A robot's skirt comes in two halves of 2 mm sheet, 23 to 70 mm above the floor, whose straight legs meet at mid-length with a 1 mm gap. A wheel bay there leaves no room for a frame bracket; the nearest stands 4 mm behind the skirt at x −185 from the joint, where M4 screws at heights 30 and 56 hold the skirt. Something 4 mm thick or less, behind the skirt, has to keep the two ends in line when a foot or pallet hits them, and let the second half be screwed on from outside at x 7 and the same heights. Each robot has two such joints, so 400 a year.

With no bracket at the joint, the nearest support has to be brought to it. The strip is 216 mm long and runs from x −201, behind the bracket's screws, to x 15, behind the other half's end. It is stitch-welded to one half, and the bracket's screws clamp it as well, so a kick at the joint is carried back to the frame instead of bending a free end of 2 mm sheet.

I use the full 4 mm allowed, in laser-cut S235. That gives the two M4 threads at x 7 nearly six turns, where the skirt's own 2 mm would give three. At the bracket the holes are 5.5 mm, wide enough for a welded skirt to meet a welded frame.

The strip is 39 mm high and starts half a millimetre above the skirt's lower edge, so it never shows or drags.

CAD program (build123d, mm):

```python
"""Lap strip. Stitch-welded inside one leg of each skirt half; the other half screws to its end.
The origin is the middle of its inner face, at x -93 from the joint and 43 above the floor; y points up, and z outward to the skirt."""

from build123d import *

WIDTH = 580
CLEARANCE = 23  # above the floor
RIM_T = 2.5
SKIRT_T = 2
RIM_PLAY = 1.5  # a side, between the welded rim and the welded frame
RIM_OUT = RIM_T + RIM_PLAY
SKIN_Y = WIDTH / 2 - RIM_OUT
SKIRT_HOLE = 5.5
COVER_SCREW_X = 185
SKIRT_SCREW_Z = (30, 56)
LAP_SCREW_X = 7
LAP_L, LAP_T, LAP_OVER = 216, 4, 15
UP = (0, 0, 1)


def facing(point, normal):
    """A place whose z is the normal; on an upright face its y points up."""
    across = Vector(UP).cross(Vector(normal))
    return Location(Plane(point, across if across.length > 0.01 else (1, 0, 0), normal))


def on_side(x, z, out=0, side=-1):
    return facing((x, side * (SKIN_Y + out), z), (0, side, 0))


LONG_SKIRT_SCREWS = [on_side(-COVER_SCREW_X, z, SKIRT_T) for z in SKIRT_SCREW_Z]  # through the lap strip too
LAP_SCREWS = [on_side(LAP_SCREW_X, z, SKIRT_T) for z in SKIRT_SCREW_Z]


def pierce(places, diameter, reach=10):
    """Holes through a sheet at these places."""
    with Locations(*places):
        Cylinder(diameter / 2, 2 * reach, mode=Mode.SUBTRACT)


LAP_Z = sum(SKIRT_SCREW_Z) / 2
LAP_AT = on_side(LAP_OVER - LAP_L / 2, LAP_Z, -LAP_T)

with BuildPart() as strip:
    with BuildSketch():
        RectangleRounded(LAP_L, 2 * (LAP_Z - CLEARANCE - 0.5), 2)
    extrude(amount=LAP_T)
    pierce([LAP_AT.inverse() * place for place in LAP_SCREWS], 4)
    pierce([LAP_AT.inverse() * place for place in LONG_SKIRT_SCREWS], SKIRT_HOLE)

result = strip.part
```
